This bottom plate joins the wheels, lift and covers of an indoor carrier, 700 kg loaded, inside a 656×966 mm body with ends crowned to R2500 and R115 corners; 200 a year. In mm from the lift's axis, x across, y rearward, it holds a Ø200 lift housing, eight M6 on Ø188; Ø50 guide posts at (±84, ±145), four M5 on Ø41; M8 axle feet at (±95, −350±43.2); M8 seat screws from below at (±184.9/±265, 210±23), their heads against pivot pads welded on top; M8 cover posts at (±284, 268/−245); M8 eyes at (±216, 160/−200); M6 spring rods (±218, −127), buffers (±244.9, −128), tray spacers (±257, −240), (±112, −414); M5 feet at (±11, 40), (162, 100±11), (±42, −438); an M4 cable clip at (−22, −44); and a 196×135 battery tray at (0, 327). Ø200×50 wheels drop out at (±280, 0), and beside them the drives' flanges and arms dip into the plate from x = ±229 outward; castors sweep 75 about (±215, −350) and (±210, 350), and a camera looks down through a Ø44×3 window at the origin.

Everything on the vehicle is placed from this plate, so its seats must be true to each other. I laser-cut it from 7.94 mm S235, weld the frame to it, and only then mill, drill and tap it, so that welding can't move the seats.

The lift housing and guide posts stand in recesses 1.5 mm deep with 0.1 mm of play, which place them before their screws are tight. The outline stays 10 mm inside the body.

Each wheel well is 212 mm long, 6 mm more than the wheel at either end, and open to the side. The castor wells, 166 and 158 mm across, leave 8 and 4 mm round the sweep. Screws from below are countersunk, and the seat screws' heads lie in slots, so the heads end level with the plate. The camera's window drops into a stepped port. A 160 × 96 mm opening saves weight where the battery tray closes the floor anyway.

The part in CadQuery (millimetres):

```python
"""Base plate."""

import math
import cadquery as cq

T_PLATE = 7.94
T_ARM = 15.88
CLEARANCE = {3: 3.4, 4: 4.5, 5: 5.5, 6: 6.6, 8: 9, 10: 11}  # ISO 273 medium
SINK = 2.24  # an ISO 10642 head over its thread
LENGTH = 1000
WIDTH = 690
EDGE_OUT = 17
HALF_L, HALF_W = LENGTH / 2 - EDGE_OUT, WIDTH / 2 - EDGE_OUT
CROWN = 2500
CORNER = 115
BASE_INSET = 10
RAIL_X = 284
POST_YS = (268, -245)
CASTOR_Y = 350
CASTOR_XS, CASTOR_WELLS = (215, 210), (166, 158)  # front, rear
WHEEL_WELL_X, WHEEL_WELL_L = 226, 212  # a wheel drops out through it
BATTERY_WINDOW = (160, 96, 15)  # lightens the base plate; the battery's tray shuts it
EYE_X = 216
EYE_YS = (160, -200)
BEAM_HUB_L = 64
ARCH_SCREW_X = 95
WHEEL_D = 200
ARM_X = 237
PIVOT_Y = 210
PIVOT_BODY_L = 40
END_PLAY = 0.3
PIVOT_BUSH = (26, 20, 32, 3)  # outside, length, flange, its thickness
SEAT_SCREWS = 46
SEAT_HEAD_ROOM = 15
SEAT_T = 18.5
PIVOT_LAND = 15
PIVOT_X = ARM_X + (T_ARM - PIVOT_LAND) / 2
SEAT_XS = (PIVOT_X - PIVOT_BODY_L - END_PLAY - PIVOT_BUSH[3] - SEAT_T / 2, PIVOT_X + PIVOT_LAND + END_PLAY + PIVOT_BUSH[3] + SEAT_T / 2)
BEAM_SPAN = BEAM_HUB_L + 2 * (PIVOT_BUSH[3] + END_PLAY)  # clear length between the axle's front and rear feet
BUFFER_Y = -128
SPRING_X = 218
SPRING_Y = -127
RECESS = 1.5  # pilots in the base plate
HOUSING_D = 200
HOUSING_PCD = 188
HOUSING_SCREWS = 8
GUIDE_X = 84
GUIDE_Y = 145
POST_D = 50
POST_PCD = 41
SWITCH_X = 140
SWITCH_Y = 100
CAMERA = 36
CAMERA_PORT = 36
PORT_WINDOW_D, PORT_WINDOW_T, PORT_WINDOW_PLAY = 44, 3, 0.4
BATTERY_Y = 327
TRAY_SPACERS = ((257, -240), (112, -414))
SCANNER_BACK = 422
SCANNER_FOOT_SCREWS = 84
CLIP_SCREW = 12
CAMERA_CLIP = (-22, -32)  # the clip keeps cables out of the view of the camera that looks down
SIDES = (1, -1)


def circle_of(pcd, count, start=0, at=(0, 0)):
    turns = [math.radians(start + 360 * k / count) for k in range(count)]
    return [(at[0] + pcd / 2 * math.cos(a), at[1] + pcd / 2 * math.sin(a)) for a in turns]


def corners_of(width, height, at=(0, 0)):
    return [(at[0] + i * width / 2, at[1] + k * height / 2) for i in SIDES for k in SIDES]


def plan(inset=0, corner=CORNER):
    """The body's outline from above: crowned ends and round corners."""
    x, end = HALF_W - inset, HALF_L - inset
    y = HALF_L - CROWN + math.sqrt((CROWN - inset) ** 2 - x**2)
    return (
        cq.Workplane("XY")
        .moveTo(x, -y)
        .lineTo(x, y)
        .threePointArc((0, end), (-x, y))
        .lineTo(-x, -y)
        .threePointArc((0, -end), (x, -y))
        .close()
        .extrude(T_PLATE)
        .edges("|Z")
        .fillet(corner - inset)
    )


CASTORS = [(side * x, way * CASTOR_Y) for x, way in zip(CASTOR_XS, (-1, 1)) for side in SIDES]
ARCH_HOLES = corners_of(2 * ARCH_SCREW_X, BEAM_SPAN + T_ARM, (0, -CASTOR_Y))
GUIDES = corners_of(2 * GUIDE_X, 2 * GUIDE_Y)
HOUSING_HOLES = circle_of(HOUSING_PCD, HOUSING_SCREWS, 22.5)
POST_HOLES = [p for guide in GUIDES for p in circle_of(POST_PCD, 4, 45, guide)]
SEATS = [(side * x, PIVOT_Y) for side in SIDES for x in SEAT_XS]
BUFFERS = [(side * (ARM_X + T_ARM / 2), BUFFER_Y) for side in SIDES]
SPRINGS = [(side * SPRING_X, SPRING_Y) for side in SIDES]
EYES = [(side * EYE_X, y) for side in SIDES for y in EYE_YS]
FRAME_POSTS = [(side * RAIL_X, y) for side in SIDES for y in POST_YS]
CAMERA_FEET = [(side * 11, CAMERA / 2 + 22) for side in SIDES]
SWITCH_FEET = [(SWITCH_X + 22, SWITCH_Y + way * 11) for way in SIDES]
SCANNER_FEET = [(side * SCANNER_FOOT_SCREWS / 2, -SCANNER_BACK - 16) for side in SIDES]
TRAY_HOLES = [(side * x, y) for side in SIDES for x, y in TRAY_SPACERS]
CAMERA_CLIP_HOLE = (CAMERA_CLIP[0], CAMERA_CLIP[1] - CLIP_SCREW)
BASE_TAPS = {4: [CAMERA_CLIP_HOLE], 5: CAMERA_FEET + SWITCH_FEET + SCANNER_FEET, 6: BUFFERS + TRAY_HOLES, 8: EYES + ARCH_HOLES}
BASE_SINKS = {5: POST_HOLES, 6: HOUSING_HOLES + SPRINGS, 8: FRAME_POSTS}


def rounded_window(points, width, height, radius):
    return cq.Workplane("XY").pushPoints(points).rect(width, height).extrude(T_PLATE).edges("|Z").fillet(radius)


def base_blank():
    blank = plan(BASE_INSET)
    wheels = [(side * (WHEEL_WELL_X + WHEEL_D / 2), 0) for side in SIDES]
    blank = blank.cut(rounded_window(wheels, WHEEL_D, WHEEL_WELL_L, 8))
    for castors, well in zip((CASTORS[:2], CASTORS[2:]), CASTOR_WELLS):
        blank = blank.pushPoints(castors).circle(well / 2).cutBlind(T_PLATE)
    # the seat screws' heads lie in these, under the pivot pads
    blank = blank.pushPoints(SEATS).slot2D(SEAT_SCREWS + SEAT_HEAD_ROOM, SEAT_HEAD_ROOM, 90).cutBlind(T_PLATE)
    blank = blank.pushPoints([(0, 0)]).circle(CAMERA_PORT / 2).cutBlind(T_PLATE)
    return blank.cut(rounded_window([(0, BATTERY_Y)], *BATTERY_WINDOW))


def top(body):
    return body.faces(">Z").workplane(origin=(0, 0, 0))


def underside(body):
    return body.faces("<Z").workplane(origin=(0, 0, 0))


plate = base_blank()
plate = top(plate).circle(HOUSING_D / 2 + 0.05).cutBlind(-RECESS)
plate = top(plate).circle((PORT_WINDOW_D + PORT_WINDOW_PLAY) / 2).cutBlind(-(RECESS + PORT_WINDOW_T))
plate = top(plate).pushPoints(GUIDES).circle(POST_D / 2 + 0.05).cutBlind(-RECESS)
for size, points in BASE_TAPS.items():
    plate = top(plate).pushPoints(points).hole(size)
for size, points in BASE_SINKS.items():
    # y runs the other way when seen from below
    plate = underside(plate).pushPoints([(x, -y) for x, y in points]).cskHole(CLEARANCE[size], SINK * size, 90)

result = plate
```
